On top of a lift arm's elbow, a rope comes up through the pivot's centre and turns over a sheave toward the arm's tip. This part covers the elbow's bearings and carries the sheave. The pivot's axis is the datum, with x toward the tip.

- Below lies the bearing housing's flat top, 140 mm in diameter. Four M6 x 30 screws on a 63.5 mm radius, at 60, 120, 240 and 300 degrees, go through 6 mm of housing into a sleeve with threads 18 mm deep.
- Inside the housing, a locknut of 42.5 mm radius turns within a bore of 50 mm radius. The bearings are greased from above through an M6 nipple with a 5.5 mm thread.
- Two upright 5 mm cheeks, 50 mm apart, are welded on top.
- The 4.8 mm rope pulls with up to 3.0 kN: down at the axis, and toward the tip 100 mm above the part.
- 80 a year.

Rope pull tries to tip the part over the housing's front edge, which with an 8 mm plate lies 108 mm below the rope, with 3.0 x 0.108 = 0.32 kN m, but the downward pull at the axis holds back 3.0 x 0.070 = 0.21. The rest, 0.11 kN m, is little for four M6 screws.

So a plain disc of 8 mm S235 will do, cut by laser. The thickness holds the nipple's whole 5.5 mm thread and leaves 30 - 8 - 6 = 16 mm of screw in the sleeve. The disc is 146 mm across and covers the housing with a 3 mm overhang.

The nipple's place is the one fine point. It stands 46 mm from the axis, between the locknut's edge and the housing's bore, so grease drops into the open gap beside the nut. I put it at the back, away from the sheave.

A 16 mm hole lets the rope through with 5.6 mm all round.

The part in build123d (millimetres):

```python
"""Crown plate."""

import math
from collections import namedtuple
from functools import cache
from build123d import *

HOUSING_D = 114
ELBOW_SLEEVE_D = 140
NIPPLE_AT = -46
CROWN_T, CROWN_SCREW_R, CROWN_SCREW_ANGLES = 8, (HOUSING_D + ELBOW_SLEEVE_D) / 4, (60, 120, 240, 300)
DOWN = (0, 0, -1)
STANDING = (Align.CENTER, Align.CENTER, Align.MIN)
CUT = Mode.SUBTRACT
PITCH = {3: 0.5, 4: 0.7, 5: 0.8, 6: 1, 8: 1.25, 10: 1.5, 12: 1.75, 16: 2, 20: 2.5}
CLEAR = {3: 3.4, 4: 4.5, 5: 5.5, 6: 6.6, 8: 9, 10: 11, 12: 13.5, 16: 17.5, 20: 22}
Bore = namedtuple("Bore", "at along d depth blind pitch sink ream", defaults=(False, 0, 0, False))


def tapped(at, along, d, depth, blind=True, pitch=None):
    return Bore(at, along, d, depth, blind, pitch or PITCH[d])


def core_size(hole):
    """The drill for a hole, and how deep its full diameter goes."""
    return (round(hole.d - hole.pitch + 0.001, 1), hole.depth + 3 * hole.pitch * hole.blind) if hole.pitch else (hole.d, hole.depth)


def polar(r, angle, *z):
    return (r * math.cos(math.radians(angle)), r * math.sin(math.radians(angle)), *z)


def rod(at, along, d, length, mode=Mode.ADD):
    with Locations(Plane(at, z_dir=along)):
        Cylinder(d / 2, length, align=STANDING, mode=mode)


def pierce(points, d):
    with Locations(*points):
        Circle(d / 2, mode=CUT)


def drill(holes):
    for hole in holes:
        plane, (d, depth) = Plane(hole.at, z_dir=hole.along), core_size(hole)
        rod(hole.at, hole.along, hole.d, hole.depth, CUT)
        if hole.blind:
            rod(hole.at, hole.along, d, depth, CUT)
        if hole.blind and not hole.ream:
            with Locations(plane.offset(depth)):
                Cone(d / 2, 0, 0.3 * d, align=STANDING, mode=CUT)
        if hole.sink:
            with Locations(plane):
                Cone(hole.sink / 2, 0, hole.sink / 2, align=STANDING, mode=CUT)


CROWN_POINTS = [polar(CROWN_SCREW_R, a) for a in CROWN_SCREW_ANGLES]
CROWN_HOLES = [tapped((NIPPLE_AT, 0, CROWN_T), DOWN, 6, CROWN_T, False)]


@cache
def make_crown_plate():
    with BuildPart() as plate:
        with BuildSketch():
            Circle(ELBOW_SLEEVE_D / 2 + 3)
            pierce([(0, 0)], 16)
            pierce(CROWN_POINTS, CLEAR[6])
        extrude(amount=CROWN_T)
        drill(CROWN_HOLES)
    return plate.part


result = make_crown_plate()
```
